Design the closure for a throwaway 20 mL polypropylene sample vial. Depths are below the vial's rim.

- Rim: flat from 23.2 to 24.4 mm diameter; it is the stop.
- Bore: 23.0 mm at 0.5 mm depth, 22.94 mm at 3.5 mm, polished between.
- Neck: 24.4 mm outside down to 8.3 mm, widening to 25.2 mm at 10.3 mm, where a shoulder must stay clear.
- Six right-hand ramps on the neck, 60° apart: lead 12 mm, crest 25.5 mm, 0.9 mm wide at 25.05 mm diameter, 30° flanks, 90° long, middles 5.0 mm deep. Flats 15° each side of the mould's split cut four of them to about 60°. Axial play 0.2 mm.
- A 90° turn closes or frees it, without a pull.
- Tight when shaken, and after turning back 30°.
- Survives 600 N mm of tightening, a 130 N pull.
- Wet gloves; water, ethanol, toluene (solvents for counting, not storage); 4 to 40 °C.
- Limits: 30 mm diameter, 5 mm above the rim, 1.8 g.
- 5 million a year.

Turning back 30° lifts the cap 1 mm, so a seal on the rim would open. I seal inside the bore instead, with a lip moulded under the top: 3 mm long, 0.8 mm thick, its bead 0.2 mm larger than the seat. The bead rests 2.2 mm deep and stays in the polished bore for 51° of turn. It is out before the thread lets go.

Injection-moulded HDPE suits the springy lip and strips off a threaded core. The six lugs are 24.6 mm across in a 25.7 mm bore, so stripping stretches the skirt 4.5%; rounded crests and 30° flanks help them slide off. Each lug is 120° long: it covers the ramp that pulls it down and lies over the next, which lifts it.

The skirt is 10 mm deep and ends 0.3 mm above the shoulder. Its wall is 0.8 mm, so the 84 grip flutes are only 0.12 mm deep.

The model, in CadQuery:

```python
"""Cap. Z runs up from the skirt's open edge; the vial's rim meets the ceiling at Z = 10.

HEIGHT, CAP_Z and RAMP_Z are heights above the vial's base, which is 60 mm below its rim.
"""

import math
import cadquery as cq

HEIGHT = 61
CAP_DRAFT = 0.75
CAP_TAPER = math.tan(math.radians(CAP_DRAFT))
INSIDE_R = 0.3
SINK = 0.3  # how far the lugs are rooted in the skirt
CAP_D, CAP_H, CAP_EDGE_R = 27.4, 11, 0.8
CUFF_D, CUFF_H = 27.5, 1.3  # the plain band round the skirt's edge
CAP_GATE_D, CAP_GATE_DEPTH = 1.2, 0.1
PATCHES, PATCH_ANGLE = 4, -16.5
FLUTES, FLUTE_STEP = 21, 3
FLUTE_R, FLUTE_END_R, FLUTE_DEPTH, FLUTE_Z = 0.25, 0.2, 0.12, 1.35
CAP_BORE, CUFF_BORE, CAP_TOP = 25.8, 25.9, 1
CAP_Z, CEILING = HEIGHT - CAP_H, CAP_H - CAP_TOP
MOUTH_D = 23
MOUTH_LEAD_IN = 0.5
SEAT_TAPER = math.tan(math.radians(0.6))
STARTS = 6
LEAD = 12
FLANK, THREAD_PLAY = 30, 0.2  # a slope that strips off the cap's core, and the play along the axis
RAMP_D = 25.5
RAMP_Z = 55
LUG_D, LUG_R, LUG_FROM, LUG_TO = 24.6, 0.2, -50, 70  # in the cap: crest, edge radius, angles of its ends
RUN_OUT = 10
THREAD_W = (LEAD / STARTS - THREAD_PLAY) / 2
LUG_Z = RAMP_Z - THREAD_W - CAP_Z
SQUEEZE, BEAD_DEPTH, BEAD_CREST = 0.2, 2.2, 0.3
LIP_ROOT_D, LIP_TIP_BORE, LIP_T, LIP_H, LIP_R = 22.8, 21.7, 0.8, 3, 0.2
SEAT_D = MOUTH_D - 2 * (BEAD_DEPTH - MOUTH_LEAD_IN) * SEAT_TAPER
BEAD_D, BEAD_Z = SEAT_D + SQUEEZE, CEILING - BEAD_DEPTH


def round_corners(sketch, radius, *points):
    for x, y in points:
        sketch = sketch.reset().vertices(cq.selectors.NearestToPointSelector((x, y, 0))).fillet(radius)
    return sketch.reset()


def thread_start(root_d, crest_d, edge_r, first, last, z):
    """A ramp or a lug between two angles, at height z on +X. Its crest runs out into the wall at both ends."""
    pitch_r, out = (RAMP_D + LUG_D) / 4, math.copysign(1, crest_d - root_d)
    foot, tail = root_d / 2 - out * SINK, root_d / 2 - out * SINK / 3
    sections = []
    for angle in range(first, last + 1, 5):
        fade = max(0, 1 - min(angle - first, last - angle) / RUN_OUT)
        crest = crest_d / 2 + (tail - crest_d / 2) * fade**3
        flank = [(r, THREAD_W / 2 - out * (r - pitch_r) * math.tan(math.radians(FLANK))) for r in (foot, crest)]
        height = z + LEAD * angle / 360
        outline = [(r, height - h) for r, h in flank] + [(r, height + h) for r, h in reversed(flank)]
        section = round_corners(cq.Sketch().polygon(outline + outline[:1]), edge_r, *outline[1:3])
        sections.append(section.moved(cq.Location((0, 0, 0), (0, 1, 0), angle)))
    return cq.Workplane("XZ").placeSketch(*sections).loft()


def grip_flute():
    """One groove of the cap's grip. It follows the skirt's draft and opens toward the top."""
    axis_r = CAP_D / 2 - FLUTE_DEPTH + FLUTE_R
    return (
        cq.Workplane("XY")
        .circle(FLUTE_R)
        .extrude(CAP_H)
        .faces("<Z")
        .edges()
        .fillet(FLUTE_END_R)
        .rotate((0, 0, 0), (0, 1, 0), -CAP_DRAFT)
        .translate((axis_r, 0, FLUTE_Z))
    )


top_r, ceiling_r = CAP_D / 2 - (CAP_H - CUFF_H) * CAP_TAPER, CAP_BORE / 2 - (CEILING - CUFF_H) * CAP_TAPER
root_r, tip_z = LIP_ROOT_D / 2, CEILING - LIP_H
gate_z, patch = CAP_H - CAP_GATE_DEPTH, (FLUTES - 1) * FLUTE_STEP
lug, flute = thread_start(CAP_BORE, LUG_D, LUG_R, LUG_FROM, LUG_TO, LUG_Z).val(), grip_flute().val()

section = cq.Sketch().polygon([
    (0, CEILING), (root_r - LIP_T, CEILING), (LIP_TIP_BORE / 2, tip_z), (root_r, tip_z),  # lip's bore and tip
    (BEAD_D / 2 - BEAD_CREST * SEAT_TAPER, BEAD_Z - BEAD_CREST), (BEAD_D / 2, BEAD_Z),  # nose and bead
    (root_r, CEILING), (ceiling_r, CEILING), (CAP_BORE / 2, CUFF_H), (CUFF_BORE / 2, 0),  # bore
    (CUFF_D / 2, 0), (CUFF_D / 2 - CUFF_H * CAP_TAPER, CUFF_H), (CAP_D / 2, CUFF_H),  # cuff
    (top_r, CAP_H), (CAP_GATE_D / 2, CAP_H), (CAP_GATE_D / 2 - CAP_GATE_DEPTH, gate_z), (0, gate_z),  # top
    (0, CEILING),
])
section = round_corners(section, CAP_EDGE_R, (top_r, CAP_H))
section = round_corners(section, INSIDE_R, (root_r - LIP_T, CEILING), (ceiling_r, CEILING))
section = round_corners(section, LIP_R, (root_r, CEILING))
cap = cq.Workplane("XZ").placeSketch(section).revolve(360, (0, 0, 0), (0, 1, 0))

cap = cap.union(cq.Workplane("XY").polarArray(0, 0, 360, STARTS).eachpoint(lambda loc: lug.moved(loc)))
for i in range(PATCHES):
    start_angle = PATCH_ANGLE - patch / 2 + i * 360 / PATCHES
    cap = cap.cut(
        cq.Workplane("XY").polarArray(0, start_angle, patch, FLUTES).eachpoint(lambda loc: flute.moved(loc))
    )

result = cap
```
